- Lower plate of a frame that turns with a robot and carries its arm drive. 300 a year, in air.
- Datum: turning axis; +x toward the capstan.
- Two walls above, 46 × 10, centred at (-15, ±68), each with M5 threads 17 to either side and a 5 mm dowel in the middle.
- Capstan at (76, 0) in a flanged bearing, 16 outside. The rope's two strands pull it with 370 N, at a mean height of 12.75 above the plate; its other bearing is 39 above.
- On the axis: a shaft's 32 lock nut above the plate, which must come off from below, and a 27 wide cable clamp that turns right under the plate.
- Motor bracket below: M5 threads at (36.9, 87.8) and (19.5, 77.8). The belt tightens along 120 degrees and needs 2 of travel.
- Reach from below: rope nuts round (11, -44), switch screws at (-47.5, 0) and (-28.5, 0).
- A cable clamp with M3 screws 23 apart sits upright, 64 from the axis at 216 degrees. A cable clip, M3, at (-52, 12).

The plate ties walls, capstan and motor together. The lower bearing takes about 370 × 26.25 / 39 = 250 N of the rope's pull, so the bearing seat's position matters more than strength.

The outline is laser cut from 7.94 mm 6061 plate; seats and threads are then milled. That thickness holds the whole bearing seat and leaves room for M3 threads in the edge. The bearing slides in a 16.01 bore. Reamed 5.02 holes take the wall dowels and line the plate up with the frame.

A 44 hole on the axis passes the nut and clears the cable clamp as it turns. A 32 window lets a spanner reach the rope nuts, and two 4.5 holes pass a key to the switch screws.

On the motor's side the outline grows a lobe for two 5.5 slots, with 2 of travel along 120 degrees. The back edge is cut flat at 216 degrees, 64 out, and tapped for the cable clamp.

The part in CadQuery (millimetres):

```python
"""Bottom plate."""

import math
import cadquery as cq


def polar(r, angle, centre=(0, 0)):
    return (centre[0] + r * math.cos(math.radians(angle)), centre[1] + r * math.sin(math.radians(angle)))


def swung(point, angle):
    return polar(point[1], angle + 90, polar(point[0], angle))


EASY = 0.02
SLIDING = 0.01
PITCH = {2.5: 0.45, 3: 0.5, 4: 0.7, 5: 0.8, 6: 1}
CLEAR = {2.5: 2.9, 3: 3.4, 4: 4.5, 5: 5.5, 6: 6.6}
B688 = (8, 16, 5)
BELT_CENTRES = 73.6
MOTOR_W = 57
TENSION_SLOT = 2
PLATE_T = 7.94                          # 5/16 inch plate
FRAME_DOWEL = 5
EXTENSION_DRUM = dict(d=119, h=22, web=8, bore=20, hub=40, top=-203, flag=38, home=-60, stop=46, pin=180, anchor=44, turns=6, middle=-11.25)
SWITCH_EARS = 9.5
KEY_HOLE_D = 4.5
WALLS = [(-15, -68), (-15, 68)]
WALL_L = 46
WALL_T = 10
WALL_SCREWS = (-17, 17)
FRAME_CAPSTAN, FRAME_MOTOR_BEARING, FRAME_HOLE_D = (76, 0), 120, 44
FRAME_MOTOR = polar(BELT_CENTRES, FRAME_MOTOR_BEARING, FRAME_CAPSTAN)
FRAME_BACK, BACK_BEARING, BACK_END, FRAME_NOSE = 64, 216, 21, (94, 20)     # the harness comes down over the back edge
SPANNER_WINDOW_D, SPANNER_WINDOW_X = 32, 11                 # under the extension rope's nuts
FRAME_CLIP_SCREW = (-52, 12)
POST_W = 34
POST_SCREWS = [(22, -10), (22, 10)]
CLAMP_SCREWS = (-11.5, 11.5)
SWITCH_SCREWS = [(side * SWITCH_EARS - EXTENSION_DRUM["flag"], 0) for side in (-1, 1)]
WALL_HOLES = [(x + dx, y) for x, y in WALLS for dx in WALL_SCREWS]


def tapped(points, m, depth):
    """A blind thread, drilled two pitches deeper."""
    return points.cboreHole(m - PITCH[m], m, depth, depth + 2 * PITCH[m])


def rounded(corners, r):
    return cq.Sketch().polygon([*corners, corners[0]]).vertices().fillet(r).reset()


def on_post(points):
    return [(FRAME_MOTOR[0] + x, FRAME_MOTOR[1] + y) for x, y in (swung(p, FRAME_MOTOR_BEARING) for p in points)]


def frame_plate(lobe=None):
    """The outline and the holes that both plates of the extension frame share."""
    x0, x1, y = WALLS[1][0] - WALL_L / 2 - 2, WALLS[1][0] + WALL_L / 2 + 2, WALLS[1][1] + WALL_T / 2 + 1.5
    back = swung((FRAME_BACK, BACK_END), -BACK_BEARING)
    half = [FRAME_NOSE, (x1, y), (x0, y), (x0, back[1] + (x0 - back[0]) / math.tan(math.radians(BACK_BEARING))), back]
    motor_side = [half[0], lobe, (x1 - WALL_T, y), *half[2:]] if lobe else half
    outline = rounded([*motor_side, *[(px, -py) for px, py in half[::-1]]], 7)
    return (
        cq.Workplane("XY")
        .placeSketch(outline)
        .extrude(PLATE_T)
        .faces(">Z")
        .workplane(origin=(0, 0, PLATE_T))
        .pushPoints(WALL_HOLES)
        .hole(CLEAR[5])
        .pushPoints(WALLS)
        .hole(FRAME_DOWEL + EASY)
    )


bearing_d = B688[1] + SLIDING
plate = (
    frame_plate(*on_post([(MOTOR_W / 2 + 3, -POST_W / 2 - 4)]))
    .pushPoints([FRAME_CAPSTAN])
    .cskHole(bearing_d, bearing_d + 2 * 0.3, 90)
    .pushPoints([(0, 0)])
    .hole(FRAME_HOLE_D)
    .pushPoints([(SPANNER_WINDOW_X, -EXTENSION_DRUM["anchor"])])
    .hole(SPANNER_WINDOW_D)
    .pushPoints(SWITCH_SCREWS)
    .hole(KEY_HOLE_D)
    .pushPoints([FRAME_CLIP_SCREW])
    .hole(3)
    .pushPoints(on_post(POST_SCREWS))
    .slot2D(TENSION_SLOT + CLEAR[5], CLEAR[5], FRAME_MOTOR_BEARING)
    .cutThruAll()
)

back_edge = cq.Plane(
    origin=(*polar(FRAME_BACK, BACK_BEARING), PLATE_T / 2),
    xDir=(*polar(1, BACK_BEARING + 90), 0),
    normal=(*polar(1, BACK_BEARING), 0),
)
plate = tapped(
    plate.copyWorkplane(cq.Workplane(back_edge)).pushPoints([(y, 0) for y in CLAMP_SCREWS]), 3, 7
)

result = plate
```
